Four live terminals at one end of a contactor need a guard against fingers and against arcs from the chambers beside them. Datum: contactor centre, y toward the terminals, height from the tops of the housing's ribs.
- Bays: four, 10 mm wide, at x ±6.5 and ±19.5, open at the end wall, y 33. Arc chambers end at y 17.
- Contact strips lie 12.5 mm down. On them are small screw heads 1.8 mm high at y 19.5, and M4 terminal screws with 8 mm heads at y 26.5.
- Terminal screws are turned with the guard on and must not fall out.
- Wires leave over the end wall and need 8 mm of height above the strips.
- A front cover lies 2 mm up, as far as y 21.5; its ribs fill the space below y 14.3. One 2.2 mm screw at (0, 19) holds both. Its boss in the housing, 4.7 mm wide and 5 mm long, juts 0.85 mm into each of the two middle bays.
- The next contactor is 57 mm away.
- Flame-retardant; 12,000 a year.

A 2 mm lid fills the space between the housing's ribs and the cover, so the cover's screw clamps it too. It is 55 mm wide, which keeps it off the next contactor.

Over each terminal is a 7 mm hole. A screwdriver passes and a finger doesn't, and the 8 mm screw head can't escape when slackened.

Against the arcs, four fingers 8 mm wide and 2 mm thick hang 10 mm into the bays just outside the chambers. They stop 2.5 mm above the contact strips, clearing the small screw heads by 0.7 mm. At the outer end a lip drops 3 mm and covers the top of the bay openings. That leaves 9.5 mm above the strips for the wires.

Lid, fingers and lip all draw in one direction, so it moulds in a simple two-part tool with slight taper. Glass-filled, flame-retardant nylon stands the heat beside the arcs.

CAD program (CadQuery, mm):

```python
"""Shroud. Guards four terminals; its fingers screen them from the arc chambers."""

import cadquery as cq

K_W = 56
K_L = 66
POLE_PITCH = 13
CHAMBER_L = 34
BENCH_Z = 71.5
RIB_Z = 86
LID_T = 2
FIXED_T = 2
TERMINAL_Y, TERMINAL_Z = 26.5, BENCH_Z + FIXED_T
COVER_FIX = [(0, -19), (0, 19)]


inner, outer = CHAMBER_L / 2 - 2.5, K_L / 2 + 2
fingers = (
    cq.Workplane(cq.Plane(origin=(0, CHAMBER_L / 2 + 1.7, 0), xDir=(1, 0, 0), normal=(0, 0, -1)))
    .rarray(POLE_PITCH, 1, 4, 1)
    .rect(8, 2)
    .extrude(RIB_Z - TERMINAL_Z - 2.5, taper=1)
)
shroud = (
    cq.Workplane("YZ")
    .polyline([(inner, 0), (outer - 2, 0), (outer - 1.9, -3), (outer, -3), (outer - 0.1, LID_T), (inner, LID_T)])
    .close()
    .extrude(K_W / 2 - 0.5, both=True)
    .union(fingers)
    .copyWorkplane(cq.Workplane("XY", origin=(0, TERMINAL_Y, LID_T)))
    .rarray(POLE_PITCH, 1, 4, 1)
    .hole(7)
    .copyWorkplane(cq.Workplane("XY", origin=(0, 0, LID_T)))
    .pushPoints([COVER_FIX[1]])
    .hole(2.4)
)

result = shroud
```
